Under the overhanging rim of a stainless wagon tray there is a square inner corner, where wall and rim meet. Dirt would sit in it, and the rim needs more support there. Design the piece that fills this corner along the tray's long side, 50 a year.

Use the wall's outer face and the rim's underside as datums. The rim overhangs the wall by 63.5. Hoist screws M20 come through it with their centres 36.5 from the wall and may stand out below; each can pull up with 20 kN. The wall runs 1,647 either way from the middle, then turns a square corner, where the same kind of filling carries on along the short side. The piece is welded along all its edges, and the outside is hosed to decontaminate it, so nothing on the piece should hold dirt or water.

What the corner needs is a long filler with a sloped face. I take flat bar of 31.75 x 12.7 mm in stainless 304, low-carbon grade, and stand it against the wall under the rim. Bar needs only end cuts and one bevel, where a special section would need a die that 50 a year can't pay for.

The lower edge is bevelled at 30 degrees to the wall, from 6 mm thick at the foot to the full 12.7 about 12 mm higher up. Only a narrow land faces down, and the weld covers it, so a hose reaches the whole surface. The corner left under the rim is rounded by the weld.

At 12.7 mm thick it moves the rim's support outward and cuts the lever of a hoist screw from 36.5 to 23.8 mm. It still leaves 13.8 mm to the screw's thread. The ends are mitred at 45 degrees, 3,294 mm long at the back and 3,320 at the front, so the slope runs on round the corner.

CAD program (CadQuery, mm):

```python
"""Side rim strip.

x runs along the wall from its middle, y up from the strip's lower edge, and z out from the wall's outer face.
The rim's underside lies at y = 31.75.
"""

import math
import cadquery as cq

T_10 = 9.53
RIM_STRIP, RIM_STRIP_LAND, RIM_STRIP_LEAN = (31.75, 12.7), 6, 30  # a bevelled bar blends the rim into the wall
AXLE_Y = 1250
HOUSING_HALF = 372
END_Y = AXLE_Y + HOUSING_HALF
END_FACE = END_Y + T_10
APRON_GAP = 6  # between the end of the wagon's frame and the tray's end wall, which hangs down over it
APRON_IN = END_FACE + APRON_GAP
TRAY_Y = APRON_IN + T_10


def run(rise, angle):
    """How far a face that leans by angle moves over that rise."""
    return rise * math.tan(math.radians(angle))


half = TRAY_Y

high, thick = RIM_STRIP
bevel = (
    cq.Workplane("YZ")
    .polyline([(0, RIM_STRIP_LAND), (high, RIM_STRIP_LAND + run(high, RIM_STRIP_LEAN)), (0, high)])
    .close()
    .extrude(half + high, both=True)
)
strip = (
    cq.Workplane("XZ")
    .polyline([(-half, 0), (half, 0), (half + thick, thick), (-half - thick, thick)])
    .close()
    .extrude(-high)
    .cut(bevel)
)

result = strip
```
